This part drives a pump rotor from a stepper motor. Distances are along the axis from the outer face of the case wall, in mm.

The motor's 8 mm shaft ends at 19.5 and has a flat, 3.5 from the axis, from 3.5 onward. The rotor's tang ends at 22. It sits in a sliding acetal block, 17.75 × 12 and 8 long, with 1.5 corner radii. Our part must hold that block with 0.25 play along the 17.75 and let it slide at least 0.5 either way across.

The room is a 25 mm bore from 0.8 to 30, where the head's back shuts it. A 4 mm side hole at 11.5 is the only access once assembled. Torque reaches 2 N·m in both directions at up to 600 rpm, and moisture can get in. 1,500 a year.

Stainless 303 turns well and doesn't rust in a damp bore. The body is 24 mm across and 25 mm long, which clears the housing by 0.5 mm all round and the head by 0.5 mm.

One end is bored 8 mm, 15.5 mm deep, for the motor shaft. An M4 set screw 7 mm from that end bears on the flat and lines up with the access hole.

The other end has a milled pocket, 18 × 17 mm and 8 mm deep. The 18 mm gives the block its 0.25 mm of play. The 17 mm follows from the corners: with 3.5 mm radii for the cutter, the block's flat ends stay on the pocket's flat sides over the full 0.5 mm of slide. The pocket's corners leave about 1.1 mm of wall, and 0.6 mm at the chamfered rim, the thinnest place. A 1.5 mm web separates pocket and bore.

The part in OpenSCAD (millimetres):

```openscad
// Coupling. z = 0 is its motor end, 4.5 mm out from the outer face of the case wall; z runs toward the rotor.

$fn = 96;

MAIN = [8, 19, 6];
TANG_L = 8;
COUPLING_D = 24;
COUPLING_L = 25;
COUPLING_BORE = 15.5;
GRUB_Z = 7;
BOOT_POCKET = [18, 17, 3.5];
CHAMFER = 0.5;
eps = 0.01;

module pocket() {
    r = BOOT_POCKET[2];
    offset(r = r)
        square([BOOT_POCKET[0] - 2 * r, BOOT_POCKET[1] - 2 * r], center = true);
}

module body() {
    r = COUPLING_D / 2;
    rotate_extrude()
        polygon([
            [0, 0],
            [r - CHAMFER, 0],
            [r, CHAMFER],
            [r, COUPLING_L - CHAMFER],
            [r - CHAMFER, COUPLING_L],
            [0, COUPLING_L]
        ]);
}

module coupling() {
    difference() {
        body();

        translate([0, 0, -eps])
            cylinder(d = MAIN[0], h = COUPLING_BORE + eps);

        translate([0, 0, COUPLING_L - TANG_L])
            linear_extrude(TANG_L + eps)
                pocket();

        // M4 set screw on the motor shaft's flat
        translate([0, 0, GRUB_Z])
            rotate([0, 90, 0])
                cylinder(r = 2, h = COUPLING_D / 2 + eps);
    }
}

coupling();
```
